- Supports the upper run of a toaster's wire belt between its two shafts. Two side by side share the load.
- Datum: the rear shaft's axis. The front shaft is 508 mm ahead. Both are 12 mm thick where the guide ends.
- Three cross rods, 8 mm thick, lie 40, 354 and 459 mm ahead of the datum. Their height can follow the guide's.
- Belt: cross wires 1.8 mm thick, 12.7 mm apart, running both ways.
- A heater lies 11.7 mm under the belt, between the first and second rods.
- Loads: a hand presses with 100 N anywhere from 315 mm ahead of the datum to the front shaft, normally shared by both guides. Each guide also carries 5 N of bread anywhere.
- 3,000 a year.

Crumbs must fall through and heat must pass up, so the guide is a single wire, not a strip. It is bent from 304 stainless.

The hand decides the thickness. It does most harm 39 mm behind the second rod, on the 314 mm span. There 50 N give 50 × 39 × 275 / 314 = 1,708 N·mm, or 139 MPa in a 5 mm wire. A 4 mm wire would see 272 MPa, above the yield of annealed 304, about 205 MPa. This one would also pass it with the hand on one guide alone, and hot wire yields sooner, so both cases are to be tested. Bread in the middle of the same span gives only 32 MPa, and 6.7 mm remain between guide and heater.

The straight part is 435 mm long and passes the outer rods' centres by 8 mm, which leaves room for a weld at each crossing. Beyond it, both ends dip by 20° over 12 mm. Their tips lie about 4 mm lower, so a sagging cross wire rides up instead of catching, whichever way the belt runs.

CAD program (OpenSCAD, mm):

```openscad
/*
Belt guide.

The origin is on the wire's axis, in the middle of the straight part, 249.5 mm
ahead of the rear shaft's axis; x points to the rear and y up. TIE_Y counts from
146 mm behind that shaft's axis, negative ahead.
*/

$fn = 96;

TIE_D = 8;
TIE_Y = [-186, -500, -605];
GUIDE_D = 5;
GUIDE_END = 12;
GUIDE_DIP = 20;
GUIDE_R = 10;
GUIDE_RUN = TIE_Y[0] - TIE_Y[2] + 2 * TIE_D;
BEND_STEPS = 10;

tip = [GUIDE_RUN / 2 + GUIDE_END * cos(GUIDE_DIP), -GUIDE_END * sin(GUIDE_DIP)];

// Distance from each corner to the ends of its bend
setback = GUIDE_R * tan(GUIDE_DIP / 2);
bend_in = GUIDE_RUN / 2 - setback;

// Point on a bend that starts or ends at x, and the wire's dip there
function bend(x, a) = [x + GUIDE_R * sin(a), GUIDE_R * (cos(a) - 1), a];

// Stations along the wire: x, y, dip
path = [
    [-tip[0], tip[1], -GUIDE_DIP],
    for (i = [-BEND_STEPS:0]) bend(-bend_in, GUIDE_DIP * i / BEND_STEPS),
    for (i = [0:BEND_STEPS]) bend(bend_in, GUIDE_DIP * i / BEND_STEPS),
    [tip[0], tip[1], GUIDE_DIP]
];

// Round wire of diameter d along the stations
module wire(path, d) {
    n = $fn;
    last = len(path) - 1;

    points = [
        for (p = path, i = [0:n - 1])
            let (t = 360 * i / n, up = d / 2 * cos(t))
            [p[0] + up * sin(p[2]), p[1] + up * cos(p[2]), d / 2 * sin(t)]
    ];
    sides = [
        for (k = [0:last - 1], i = [0:n - 1])
            let (j = (i + 1) % n)
            [k * n + i, (k + 1) * n + i, (k + 1) * n + j, k * n + j]
    ];
    ends = [
        [for (i = [0:n - 1]) i],
        [for (i = [n - 1:-1:0]) last * n + i]
    ];

    polyhedron(points = points, faces = concat(sides, ends));
}

module guide() {
    wire(path, GUIDE_D);
}

guide();
```
